- The mouth of a square vacuum chamber: it carries the door's gasket and stiffens the walls' front edge, which has no rib.
- Datum: centre of the opening, and the flange's front face.
- Behind: the chamber, 600 mm square inside, corners R10, walls 4 mm.
- Gasket: an endless silicone ring on a 628 mm square, corners R24. Its foot is 19.6 wide, its bead 22.5 high and its lip 26. It pulls out by hand.
- A glass pane stands 17.2 mm in front when latched. The lip should then be folded by 2.8 mm, with the bead just clear. Under vacuum the pane presses on the bead with 43 kN.
- Front panel: twelve M5 screws, three a side, 340 mm from the centre lines and 280 apart. It stands 2 mm in front, on a mica heat break round each screw, within the flange's outer 20 mm.
- Room: a 702 mm square hole in the insulation.
- Up to 250 °C, water vapour, ethanol; wiped clean.
- 300 a year.

Gasket and pane set this part's accuracy. Welding pulls a frame out of flat, so I laser cut it from 304 plate and mill its face, groove and threads only once it is on the chamber.

- **Groove 19 mm wide, 6 mm deep.** The foot is 0.6 mm wider, so it grips without glue. From groove floor to pane is 17.2 + 6 = 23.2 mm: the lip folds by 2.8 and the bead clears by 0.7.
- **12 mm thick.** This leaves 6 mm under the groove. The pane's load is 43,000 / (4 x 628) = 17 N/mm, acting 9.5 mm out from the groove's inner edge: 6 x 17 x 9.5 / 6² = 27 MPa, well under the 135 MPa yield at 250 °C.
- **700 mm square outside.** The frame is 50 mm wide and stands edge-on to the walls' inward push. It also has room for the screws outside the gasket, where their through holes can't leak.

The part in FreeCAD (millimetres):

```python
"""Chamber flange."""

import FreeCAD as App
import Part
from FreeCAD import Vector


def row(pitch, count):
    """So many places at this pitch, evenly about 0."""
    return [pitch * (k - (count - 1) / 2) for k in range(count)]


CHAMBER = 600
CHAMBER_R = 10
FLANGE = 700
FLANGE_T = 12
FLANGE_R = 10
FLANGE_SCREW_XS = row(280, 3)
BREAK_W = 20
SEAL_SQUARE = 628
SEAL_R = 24
SEAL_W = 19
GROOVE_DEPTH = 6
HEAT_BREAKS = [
    App.Rotation(Vector(0, 0, 1), turn).multVec(Vector(x, (FLANGE - BREAK_W) / 2, 0))
    for turn in range(0, 360, 90)
    for x in FLANGE_SCREW_XS
]


def holes(screws, d, depth):
    """A hole under the head of each screw."""
    return [Part.makeCylinder(d / 2, depth, at - Vector(0, 0, depth)) for at in screws]


def slab(length, width, radius, z0, z1):
    """A rectangle with round corners, from z0 to z1."""
    box = Part.makeBox(length, width, z1 - z0, Vector(-length / 2, -width / 2, z0))
    corners = [e for e in box.Edges if e.BoundBox.ZLength > (z1 - z0) / 2]
    return box.makeFillet(radius, corners)


def flange_frame(stock=0):
    """The flange as it is cut, with stock on its front."""
    outside = slab(FLANGE, FLANGE, FLANGE_R, -FLANGE_T, stock)
    return outside.cut(slab(CHAMBER, CHAMBER, CHAMBER_R, -FLANGE_T, stock))


groove = slab(SEAL_SQUARE + SEAL_W, SEAL_SQUARE + SEAL_W, SEAL_R + SEAL_W / 2, -GROOVE_DEPTH, 0)
groove = groove.cut(slab(SEAL_SQUARE - SEAL_W, SEAL_SQUARE - SEAL_W, SEAL_R - SEAL_W / 2, -GROOVE_DEPTH, 0))

part = flange_frame().cut(groove)
part = part.cut(holes(HEAT_BREAKS, 5, FLANGE_T))

result = part.removeSplitter()
Part.show(result)
```
